This is the moving half of a silicone valve's seal. It hangs below a soft seat, opens by moving down, and draws sealant back as it rises. Datum: lower face of the seat, on the axis.

- Seat: PTFE, with a cone at 30 degrees to the axis that narrows from 6.45 mm at the datum to a 5.5 mm throat.
- Stem: 4 mm, through the throat, ending 1.6 mm above the datum when shut, with 5 mm of M3 thread below that.
- Outlet: an 8.8 mm bore below the seat, free for at least 25 mm.
- Stroke 4 mm. Closing force up to 75 N.
- The flow past it must not be tighter than in the throat.
- It stays fixed to the stem; for cleaning, both are unscrewed together from below.
- 300 a year.

Metal against PTFE seals best when only one of them gives, so this side is 303 stainless, turned with cone and thread in one chucking to keep them concentric.

The cone has the seat's 30 degrees. It starts at 4.6 mm, just larger than the stem, and grows to 7 mm, so it covers the seat's whole contact band. That band's projected area is 8.9 mm², and 75 N gives 8.4 MPa. PTFE will creep a little at that, so the seat is a wearing part.

At 7 mm in an 8.8 mm bore the ring-shaped gap is 22 mm², against 11 mm² between stem and throat, so the head does not choke the flow.

Length is 12 mm, which holds 6 mm of M3 thread and its core hole. The tail tapers to 4 mm, and a 1 mm slot across its end takes a screwdriver. The M3 thread is put together with strong thread lock, so that the poppet stays on the stem and the screwdriver turns both.

The model, in build123d:

```python
"""Poppet. z = 0 is its upper end, 1.6 mm above the brief's datum when the valve is shut."""

import math
from build123d import *

UP = (0, 0, 1)
G18, G14 = 9.728, 13.157  # ISO 228 G1/8 and G1/4
PITCH = {3: 0.5, 4: 0.7, 5: 0.8, 6: 1, 12: 1, 16: 1, G18: 0.907, G14: 1.337}
CORE = {3: 2.5, 4: 3.3, 5: 4.2, 6: 5, 12: 11, 16: 15, G18: 8.8, G14: 11.8}
SEAT_ANGLE = 30
POPPET_D, POPPET_TOP_D, POPPET_L, POPPET_TIP, POPPET_THREAD_L = 7, 4.6, 12, (4, 2.5), 6
POPPET_SLOT = 1


def facing(point, z, x=None):
    return Plane(point, x_dir=x, z_dir=z).location


def block(x0, x1, y0, y1, z0, z1, mode=Mode.ADD):
    with Locations(((x0 + x1) / 2, (y0 + y1) / 2, (z0 + z1) / 2)):
        Box(abs(x1 - x0), abs(y1 - y0), abs(z1 - z0), mode=mode)


def slab(length, width, z0, z1, mode=Mode.ADD):
    block(-length / 2, length / 2, -width / 2, width / 2, z0, z1, mode)


def turn(*profile, mode=Mode.ADD):
    """Revolves (diameter, z) points about z."""
    with BuildSketch(Plane.XZ) as section:
        Polygon(*[(d / 2, z) for d, z in profile], align=None)
    revolve(section.sketch, Axis.Z, mode=mode)


def drill(points, side, d, depth):
    """Holes that start at the points, on a face that looks toward side."""
    with Locations(*[facing(p, side) for p in points]):
        Cylinder(d / 2, depth, align=(Align.CENTER, Align.CENTER, Align.MAX), mode=Mode.SUBTRACT)


def tap(points, side, thread, depth, blind=False):
    drill(points, side, thread, depth)
    if blind:
        drill(points, side, CORE[thread], depth + 3 * PITCH[thread])


def poppet_drop(d):
    return (d - POPPET_TOP_D) / 2 / math.tan(math.radians(SEAT_ANGLE))


with BuildPart() as poppet:
    turn((0, 0), (POPPET_TOP_D, 0), (POPPET_D, -poppet_drop(POPPET_D)), (POPPET_D, POPPET_TIP[1] - POPPET_L), (POPPET_TIP[0], -POPPET_L), (0, -POPPET_L))
    tap([(0, 0, 0)], UP, 3, POPPET_THREAD_L, blind=True)
    slab(POPPET_SLOT, POPPET_D, -POPPET_L, POPPET_SLOT - POPPET_L, Mode.SUBTRACT)

result = poppet.part
```
